- Ends a coolant manifold in a union, so that the pipe to the radiator can be taken off.
- Manifold: stainless pipe, 88.9 mm outside, 3 mm wall. It is welded to this part and can be cut to length.
- Union: thread ISO 228 G 2 1/4. The nut measures 80 mm across flats, and its thread reaches 20 mm back from the seal face.
- Gasket: flat EPDM ring, 58.5 × 45 mm, pressed on the seal face by the mating collar.
- Mating pipe's bore: 44 mm.
- Carries 25% propylene glycol at up to 65 °C; proof pressure 6.9 bar.
- Two in each unit, so 200 a year.

One turned piece of 304 stainless does both jobs: it ends the pipe and carries the thread. It welds to the manifold without a change of metal.

The seal face is flat from the 44 mm bore out to 62.7 mm, so the whole gasket lies on it. Behind it come 21 mm of thread, one more than the nut covers, and a 5 mm relief of 62.1 mm diameter, below the thread's root, where the tool runs out. The shoulder starts 26 mm back, 6 mm clear of the nut.

The shoulder grows to the pipe's 88.9 mm and ends 35 mm from the face, so the weld joins equal diameters. A 3 mm spigot of 82.3 mm centres it in the 82.9 mm bore.

Thrust at proof is 0.69 × 2,734 mm² = 1.9 kN. Over the relief's 1,510 mm² that is 1.25 MPa. Thread and seal face are masked when the manifold is coated.

The part in CadQuery (millimetres):

```python
"""End nipple."""

import cadquery as cq

LARGE = dict(thread=65.71, bore=44, grip=20)
RELIEF_W = 5
RELIEF_DROP = 3.6
MANIFOLD_D = 88.9
MANIFOLD_WALL = 3
END_NIPPLE_L = 35


def half_section(*points):
    """The section of a turned piece, from (diameter, z)."""
    return cq.Workplane("XZ").polyline([(d / 2, z) for d, z in points]).close()


def turned(*points):
    return half_section(*points).revolve(360, (0, 0, 0), (0, 1, 0))


def male_end(u):
    """The thread of a union's male half, from its seal face at z = 0 down to the end of the relief."""
    thread = u["thread"]
    z = -(u["grip"] + 1)
    return [
        (u["bore"], 0),
        (thread - 3, 0),
        (thread, -1.5),
        (thread, z),
        (thread - RELIEF_DROP, z),
        (thread - RELIEF_DROP, z - RELIEF_W),
    ]


spigot = MANIFOLD_D - 2 * MANIFOLD_WALL - 0.6

result = turned(
    *male_end(LARGE),
    (MANIFOLD_D - 4, -26),
    (MANIFOLD_D, -28),
    (MANIFOLD_D, -END_NIPPLE_L),
    (spigot, -END_NIPPLE_L),
    (spigot, -END_NIPPLE_L - 3),
    (LARGE["bore"], -END_NIPPLE_L - 3),
)
```
